Needed: 6,000 a year of the near half of a frame that turns with a pan servo and carries a camera's tilt axis. Datum: pan axis, x forward, z up, mm; this half lies at negative y.
- Pan servo, clamped without play: body x -6.2 to 16.4, y ±6.1, z -0.9 to 20.8; ears x -10.9 to 21.1, z 2 to 4.2.
- Other half meets it at y 0: 2 x 16 tapping screws at x -8.8 and 19, z 6.4; its 1.6 pin, 2 long, at x -12, z 6.8.
- Fixed ring below: top z -1.3, radius 9.6 to 11.1. It takes tipping loads.
- Tilt axis along y at x -18, z 28.6. Servo horn: y -19.2 to -17.4, hub 7.4 reaching y -14.9, tip radius 2.1 at 14.1 forward. A 1.4 x 3.5 screw enters from inside, 12.8 forward.
- The tilting deck passes 6.2 from the axis.
- Loads: 0.16 N m on the horn; 10 N rearward at z 72.4.

Everything here opens toward the seam or the outside, so the half is moulded in ABS and drawn along the tilt axis. The grooves for the servo's ears come free without slides.

The pocket has 0.1 mm of play, and two ribs stand 0.2 mm from its floor. They crush by 0.1 mm when the screws close the frame, so the servo sits tight even if it is 0.1 mm narrower.

A 2.5 mm arm rises to the tilt axis. Its end, narrowed by the draft, has a 5.1 mm radius and clears the deck by 1.1 mm. The horn lies in a rimmed recess of its own outline. The 1.5 mm rim takes the stall torque, and the small screw only holds the horn in. A 1.6 mm web in the rear corner ties the arm to the trough.

Underneath, a collar reaches to 0.15 mm above the ring. It lands there before the servo's shaft bends, with 10 × 73.7/11.1 = 66 N.

The model, in CadQuery:

```python
"""Horn yoke."""

from math import acos, atan2, cos, hypot, radians, sin, tan
import cadquery as cq

DRAFT = 0.6  # degrees, on the deep moulded walls
LEAN = tan(radians(DRAFT))
FAR = 100  # a cut that runs right through
LEAD_IN = 0.3
YOKE_SCREW = (2, 16, 3.8, 1.65)
HORN_SCREW = (1.4, 3.5, 2.7, 1.15)
PILOT = {1.4: 1.1, 1.7: 1.3, 2: 1.6, 2.2: 1.7}  # cored holes for tapping screws
CLEAR = {1.4: 1.6, 1.6: 1.8, 1.7: 2, 2: 2.3, 2.2: 2.5, 2.5: 2.8, 3: 3.4}
FOOT_H = 4.5
PLATE_T = 3
PLATE_TOP = FOOT_H + PLATE_T
RIM_GAP = 0.2  # a gap in the stack under the frame, whose heights place the ring and the pan servo
CASE_Z = PLATE_TOP + RIM_GAP
CASE_H = 39.5
SERVO_W = 12.2
SERVO_REAR = -6.2
SERVO_FRONT = 16.4
SERVO_MID = (SERVO_REAR + SERVO_FRONT) / 2
EAR_SPAN, EAR_PITCH, EAR_T, EAR_DROP = 32, 27.8, 2.2, 2.9
EAR_XS = (SERVO_MID - EAR_PITCH / 2, SERVO_MID + EAR_PITCH / 2)
TOWER_H = 3.5
SPLINE_H = 2.8
HORN_T = 1.8
HUB_D = 7.4
HORN_REACH = 14.1
HORN_TIP_R = 2.1
HORN_FIRST = 4.8
HORN_PITCH = 2
HORN_FIX = HORN_FIRST + 4 * HORN_PITCH
HORN_GRIP = HORN_SCREW[1] - HORN_T  # under a horn screw's head: its thread takes the horn's whole thickness and ends flush
SHOULDER = HORN_T + SPLINE_H + TOWER_H  # from a horn's outer face to its servo's shoulder
BASE_Z = CASE_Z + CASE_H
BASE_T = 3
RING_D = 22.4
RING_H = 7.7
PAN_SHOULDER_Z = BASE_Z + BASE_T + SHOULDER
YOKE_Z = 59.2
YOKE_REAR, YOKE_FRONT = -14, 22.4
BOX_HALF, STEP, KNEE, FLARE = 9.5, (11, 5.8), (12.2, 9.2), (17.4, 13.2)  # half width, height
ARM_T, TROUGH_HALF = 2.5, 9.2
ARM_OUT = FLARE[0]
ARM_IN = ARM_OUT - ARM_T
TILT_BACK, TILT_UP = 18, 28.6
NOSE_R, BROW_R, RIM_WALL, RIM_H = 5.3, 3.7, 1, 1.5
COLLAR_GAP, COLLAR_FRONT = 0.15, 7  # a collar under the yoke lands on the base's ring before the pan servo's shaft bends
COLLAR_H = YOKE_Z - (BASE_Z + BASE_T + RING_H) - COLLAR_GAP
LEDGE_L, LEDGE_HALF, LEDGE_T = 9, 7, 1.9
WEB_X, WEB_T, WEB_FOOT, WEB_TOP = -12, 1.6, 6, 17  # a web in the trough's rear corner braces each arm
POCKET_PLAY, YOKE_SCREW_Z, YOKE_HOLE_D, RELIEF_Z = 0.1, 6.4, 3, 6.6
RIB_W, RIB_L, RIB_INSET, RIB_CRUSH = 1.2, 5, 2, 0.1  # crush ribs by which the halves clamp the servo
DOWEL_AT, DOWEL_D, DOWEL_L = (-12, 6.8), 1.6, 2


def prism(points):
    """A polygon of y and z, extruded along the whole yoke."""
    return cq.Workplane("YZ", origin=(-FAR, 0, 0)).polyline(points).close().extrude(2 * FAR)


def tangent(a, ra, b, rb, side=1):
    """Where a line touches two circles, on the left (1) or right (-1) of the way from a to b."""
    angle = atan2(b[1] - a[1], b[0] - a[0]) + side * acos((ra - rb) / hypot(b[0] - a[0], b[1] - a[1]))
    return [(c[0] + r * cos(angle), c[1] + r * sin(angle)) for c, r in ((a, ra), (b, rb))]


def along(line, x):
    """The point at x on the line through two points."""
    (x0, y0), (x1, y1) = line
    return (x, y0 + (x - x0) * (y1 - y0) / (x1 - x0))


def teardrop(root_r, tip_r, reach, plane):
    """A horn's arm along +x."""
    ends = ((0, 0), root_r, (reach, 0), tip_r)
    left, right = tangent(*ends), tangent(*ends, -1)
    return (
        cq.Workplane(plane)
        .moveTo(*left[0])
        .lineTo(*left[1])
        .threePointArc((reach + tip_r, 0), right[1])
        .lineTo(*right[0])
        .threePointArc((-root_r, 0), left[0])
        .close()
        .val()
    )


def loft(start, end):
    return cq.Workplane(obj=cq.Solid.makeLoft([start, end], True))


def patch(plane, u0, u1, v0, v1):
    return cq.Workplane(plane).moveTo((u0 + u1) / 2, (v0 + v1) / 2).rect(u1 - u0, v1 - v0)


def discs(plane, d, places=((0, 0),)):
    return cq.Workplane(plane).pushPoints(list(places)).circle(d / 2)


def across(y, x=0, z=0):
    """The plane y = const, with x and z as its axes; it faces -y."""
    return cq.Plane(origin=(x, y, z), xDir=(1, 0, 0), normal=(0, -1, 0))


def yoke_inside():
    """Half width and height along the trough's floor and flank, from the seam outward."""
    return [(0, KNEE[1] - TROUGH_HALF * LEAN), (TROUGH_HALF, KNEE[1]), (ARM_IN, FLARE[1] + 0.4), (ARM_IN, FAR)]


def yoke_side(depth):
    """The yoke's outline from the side, at that depth from the seam."""
    inset = depth * LEAN
    nose_r, brow_r = NOSE_R - inset, BROW_R - inset
    axis, brow, tip = (-TILT_BACK, TILT_UP), (HORN_REACH - TILT_BACK, TILT_UP), (YOKE_FRONT, FLARE[1])
    slope, top, under = tangent(brow, brow_r, tip, -inset), tangent(axis, nose_r, brow, brow_r), tangent(axis, nose_r, brow, brow_r, -1)
    return (
        cq.Workplane(across(-depth))
        .moveTo(*under[0])
        .lineTo(*along(under, YOKE_REAR + inset))
        .lineTo(YOKE_REAR + inset, inset)
        .lineTo(YOKE_FRONT - inset, inset)
        .lineTo(*along(slope, YOKE_FRONT - inset))
        .lineTo(*slope[0])
        .tangentArcPoint(top[1], relative=False)
        .lineTo(*top[0])
        .threePointArc((axis[0] - nose_r, TILT_UP), under[0])
        .close()
        .val()
    )


def servo_pocket():
    """The room for the pan servo in the half at -y: body, ears, and a relief that thins the wall."""
    deep = SERVO_W / 2 + POCKET_PLAY
    play = POCKET_PLAY / 2 + deep * LEAN
    ear = PAN_SHOULDER_Z + EAR_DROP - YOKE_Z
    seam = across(0)
    pocket = patch(seam, SERVO_REAR - play, SERVO_FRONT + play, -FAR, FAR).extrude(deep, taper=DRAFT)
    ears = patch(seam, SERVO_MID - EAR_SPAN / 2 - play, SERVO_MID + EAR_SPAN / 2 + play, ear - POCKET_PLAY - play, ear + EAR_T + deep * LEAN)
    pocket = pocket.union(ears.extrude(deep, taper=DRAFT))
    relief = patch(seam, SERVO_REAR + 1, SERVO_FRONT - 1, RELIEF_Z, FLARE[1])
    pocket = pocket.union(relief.extrude(TROUGH_HALF - 0.2, taper=DRAFT))
    # Lead-in for the servo's body
    wide = play + LEAD_IN
    pocket = pocket.union(patch(seam, SERVO_REAR - wide, SERVO_FRONT + wide, -FAR, FAR).extrude(2 * LEAD_IN, taper=45))
    # Crush ribs on the floor, near the servo's stiff corners
    for x in (SERVO_REAR + RIB_INSET, SERVO_FRONT - RIB_INSET):
        rib = patch(across(-deep), x - RIB_W / 2, x + RIB_W / 2, (RELIEF_Z - RIB_L) / 2, (RELIEF_Z + RIB_L) / 2)
        pocket = pocket.cut(rib.extrude(-(POCKET_PLAY + RIB_CRUSH), taper=45))
    return pocket


def yoke_half():
    """What both halves share, as the half at -y."""
    collar = (
        patch(across(0), -RING_D, COLLAR_FRONT, -COLLAR_H, 1)
        .extrude(BOX_HALF, taper=DRAFT)
        .intersect(cq.Workplane(origin=(0, 0, -FAR / 2)).circle(RING_D / 2).extrude(FAR))
    )
    corner = [(WEB_FOOT, KNEE[1] - 0.5), (TROUGH_HALF + 1, KNEE[1] - 0.5), (ARM_IN + 0.5, FLARE[1]), (ARM_IN + 0.5, WEB_TOP)]
    web = (
        patch(across(-ARM_OUT), WEB_X - WEB_T / 2, WEB_X + WEB_T / 2, 0, FAR)
        .extrude(-ARM_OUT, taper=DRAFT)
        .intersect(prism([(-y, z) for y, z in corner]))
    )
    section = [(0, 0), (BOX_HALF, 0), (BOX_HALF, STEP[1]), STEP, KNEE, FLARE, (ARM_OUT, FAR), *reversed(yoke_inside())]
    half = loft(yoke_side(0), yoke_side(ARM_OUT)).intersect(prism([(-y, z) for y, z in section]))
    # Ledge at the front
    ledge = patch(across(0), YOKE_FRONT - 0.5, YOKE_FRONT + LEDGE_L, STEP[1] - LEDGE_T, STEP[1])
    half = half.union(ledge.extrude(LEDGE_HALF, taper=DRAFT))
    return half.union(collar).union(web).cut(servo_pocket())


YOKE_SCREWS = [(x, YOKE_SCREW_Z) for x in EAR_XS]


def horn_screw_sink():
    return discs(across(HORN_GRIP - ARM_OUT), HORN_SCREW[2] + 0.4, [(HORN_FIX - TILT_BACK, TILT_UP)]).extrude(-ARM_T)


def horn_prism(root_r, tip_r, y0, y1, growth):
    """A horn's arm from y0 to y1, whose radii grow by that much on the way."""
    start, end = across(y0, -TILT_BACK, TILT_UP), across(y1, -TILT_BACK, TILT_UP)
    return loft(teardrop(root_r, tip_r, HORN_REACH, start), teardrop(root_r + growth, tip_r + growth, HORN_REACH, end))


face = across(-ARM_OUT, -TILT_BACK, TILT_UP)
rim_y = -ARM_OUT - RIM_H
root, tip = HUB_D / 2 + POCKET_PLAY, HORN_TIP_R + POCKET_PLAY
result = (
    yoke_half()
    # Rim that keys the horn, with holes for its hub and its screw
    .union(horn_prism(root + RIM_WALL, tip + RIM_WALL, -ARM_OUT, rim_y, -RIM_H * LEAN))
    .cut(horn_prism(root, tip, -ARM_OUT, rim_y, RIM_H * LEAN))
    .cut(horn_prism(root + LEAD_IN, tip + LEAD_IN, rim_y, rim_y + LEAD_IN, -LEAD_IN))
    .cut(discs(face, HUB_D + 0.15).extrude(-ARM_T, taper=DRAFT))
    .cut(discs(face, CLEAR[1.4] + 0.05, [(HORN_FIX, 0)]).extrude(-ARM_T, taper=DRAFT))
    .cut(horn_screw_sink())
    # Pilot holes, stepped from the outside
    .cut(discs(across(0), PILOT[2] - 0.1, YOKE_SCREWS).extrude(BOX_HALF, taper=-DRAFT))
    .cut(discs(across(BOX_HALF - YOKE_SCREW[1] - 1), YOKE_HOLE_D, YOKE_SCREWS).extrude(BOX_HALF, taper=-DRAFT))
    .cut(discs(across(0), DOWEL_D + 0.2, [DOWEL_AT]).extrude(DOWEL_L + 0.5))
)
```
